Each wing strut of our foam model plane ends under the wing in a flat pad, held by a 1.7 x 6 mm tapping screw driven from below. Foam can't hold that screw, so this part has to.

Datum is the pad's upper face on the screw's axis. The pad is 1.5 mm thick, so 4.5 mm of screw stands above it. The wing's underside lies 0.5 mm above the datum, and the foam is about 9 mm thick there, in a boss 10 mm across at its lower end.

In a 3 g pull-up the strut pulls with 4.4 N, inward and down at 30° to the horizontal. That makes 2.2 N straight out of the foam and 3.8 N sideways. Two per plane, 60,000 a year.

The screw needs plastic round it and the foam needs area, so I make a stud with a flange, moulded in ABS, which takes tapping screws and glues well.

The stud is 4 mm across at its foot and 5.5 mm high, 1 mm longer than the screw's reach, and leaves about 4 mm of foam over it. Its side gives roughly 55 mm2 of glue, so the 2.2 N pull makes only 0.04 MPa of shear. The 7 mm flange, 1 mm thick, sits half sunk in the foam; it steadies the stud against the sideways pull and gives the pad a hard face to clamp on.

The 1.3 mm pilot hole runs right through, so a plain core pin forms it. A small countersink at the mouth guides the screw and keeps raised plastic from lifting the pad. The stud tapers 1° to leave the mould.

The part in FreeCAD (millimetres):

```python
"""Strut seat."""

import math
import FreeCAD as App
import Part
from FreeCAD import Vector

DRAFT = 1
SCREW_D = 1.7
PILOT_D = 1.3
PLATE = 1
SEAT_D, SEAT_H, SEAT_FLANGE = 4, 5.5, 7


def tan(angle):
    return math.tan(math.radians(angle))


flange = Part.makeCylinder(SEAT_FLANGE / 2, PLATE)
post = Part.makeCone(SEAT_D / 2, SEAT_D / 2 - SEAT_H * tan(DRAFT), SEAT_H)
seat = flange.fuse(post).removeSplitter()

pilot = Part.makeCylinder(PILOT_D / 2, SEAT_H + 2, Vector(0, 0, -1))
sink_r = SCREW_D / 2 + 0.1
sink = Part.makeCone(sink_r, 0, sink_r / tan(90 / 2))
seat = seat.cut(pilot).cut(sink)

result = seat
Part.show(result)
```
